- Closes the far end of a crawler's sealed motor tube and carries the motor's connector.
- Datum: the tube's end face, depths measured into the tube, mm.
- Tube: 82.55 outside. Its bore is 73.5 for the first 10 and then narrows to a 72 sealing bore, good from 13 to 24 deep. Four M5 screws come in radially, 5 deep, at 90°.
- Connector: M12 × 1.5, sealed on the outer face, with a 16 long tail and a nut 18 across flats and 6 high.
- The motor's encoder ends 41 deep, and the lead must turn before it. The lead is already joined to the motor when the cap goes on, so it can't be twisted.
- Sea at 1.0 MPa outside; 40 a year.

A threaded cap would wind up the lead, so this one is pushed straight in and held by the radial screws. They carry little under water: the sea pushes the cap home with 1.0 MPa × 4072 mm² = 4.1 kN, which the rim takes on the tube's end. The rim is 87 mm across and stands 2.2 mm proud of the tube, for a grip when pulling.

The spigot has two steps. The O-ring sits on the inner, 71.9 mm one, and slips past the screw holes in the wider mouth without touching them.

The cap stays solid to 14 mm deep, which gives the M5 threads metal all round. Only a 32 mm well is sunk into it from inside, so that the connector's nut sits on 8 mm of floor. The tail then ends 11 mm deep, and 30 mm remain for the lead.

All of it but the screw holes is turned from 6061 bar in line with the seal, then hard anodised.

A tube that has leaked at depth can come up with as much as 1.0 MPa shut in, which would throw the cap out with 4.1 kN when the radial screws are removed. So an M8 vent is tapped right through the cap, 24 mm from its axis and midway between two radial screws, which leaves 4 mm of metal beside the well. An M8 × 12 screw on a 1 mm bonded seal shuts it. On deck that screw is loosened first, by two turns, so that 8.5 mm of thread still hold it, and the radial ones only when no more air or water comes out.

The part in OpenSCAD (millimetres):

```openscad
// Motor cap.

$fn = 180;

FLANGE_SPIGOT_D = 72;
GEARMOTOR_D = 60;
MOTOR_CAP_D = 87;
MOTOR_CAP_T = 5;
MOTOR_CAP_MOUTH = 73.5;
MOTOR_CAP_LAND = 10;
MOTOR_CAP_GROOVE = 15;
MOTOR_CAP_FLOOR = 14;
MOTOR_CAP_SPIGOT = 22;
MOTOR_CAP_WELL_D = 32;
MOTOR_CAP_WELL = 3;  // the connector's nut lies deep in the cap, which leaves its lead 30 to turn before the encoder
CORD_GROOVE_W = 3.3;
CORD_GROOVE_DEPTH = 2;
SPIGOT_PLAY = 0.1;
CAP_SCREWS = 4;
PORT_THREAD = 12;
PITCH = [[3, 0.5], [4, 0.7], [5, 0.8], [6, 1], [8, 1.25], [10, 1.5], [12, 1.75], [16, 2]];
PLUG_HOLLOW = GEARMOTOR_D + 1;
eps = 0.01;

function spread(count, first = 0) = [for (k = [0 : count - 1]) first + 360 * k / count];

CAP_ANGLES = spread(CAP_SCREWS, 45);

// A drilled hole, up from the origin; depth is that of its full diameter.
module bore(d, depth, tap = 0, tap_depth = 0) {
    r = d / 2;
    mouth = (tap > 0 ? tap : d) / 2;
    thread = tap > 0 ? [[mouth, tap_depth], [r, tap_depth]] : [];
    rotate_extrude()
        polygon(concat(
            [[0, -eps], [mouth, -eps]],
            thread,
            [[r, depth], [0, depth + 0.6 * r]]
        ));
}

module tapped(size, depth) {
    pitch = lookup(size, PITCH);
    core = round((size - pitch + 0.001) * 10) / 10;
    bore(core, depth + 3 * pitch, size, depth);
}

// The corners of an O-ring groove that begins at z on a spigot for that bore.
function cord_groove(diameter, z) =
    let (land = (diameter - SPIGOT_PLAY) / 2, root = diameter / 2 - CORD_GROOVE_DEPTH)
    [[land, z], [root, z], [root, z + CORD_GROOVE_W], [land, z + CORD_GROOVE_W]];

module motor_cap() {
    rim = MOTOR_CAP_D / 2;
    land = MOTOR_CAP_MOUTH / 2 - SPIGOT_PLAY;
    spigot = (FLANGE_SPIGOT_D - SPIGOT_PLAY) / 2;
    hollow = PLUG_HOLLOW / 2;

    difference() {
        rotate_extrude()
            polygon(concat(
                [
                    [0, -MOTOR_CAP_T],
                    [rim - 1, -MOTOR_CAP_T],
                    [rim, 1 - MOTOR_CAP_T],
                    [rim, 0],
                    [land, 0],
                    [land, MOTOR_CAP_LAND],
                    [spigot, MOTOR_CAP_LAND + 1]
                ],
                cord_groove(FLANGE_SPIGOT_D, MOTOR_CAP_GROOVE),
                [
                    [spigot, MOTOR_CAP_SPIGOT - 1],
                    [spigot - 1, MOTOR_CAP_SPIGOT],
                    [hollow, MOTOR_CAP_SPIGOT],
                    [hollow, MOTOR_CAP_FLOOR],
                    [MOTOR_CAP_WELL_D / 2, MOTOR_CAP_FLOOR],
                    [MOTOR_CAP_WELL_D / 2, MOTOR_CAP_WELL],
                    [0, MOTOR_CAP_WELL]
                ]
            ));

        // port
        translate([0, 0, -MOTOR_CAP_T])
            bore(PORT_THREAD + 0.2, MOTOR_CAP_T + MOTOR_CAP_WELL + 1);

        // vent
        translate([24, 0, -MOTOR_CAP_T])
            tapped(8, MOTOR_CAP_T + MOTOR_CAP_FLOOR + 2);  // right through; its screw, on a bonded seal, is loosened before the radial ones

        // radial screw holes
        for (a = CAP_ANGLES)
            rotate([0, 0, a])
                translate([land, 0, MOTOR_CAP_LAND / 2])
                    rotate([0, -90, 0])
                        tapped(5, 9.5);
    }
}

motor_cap();
```
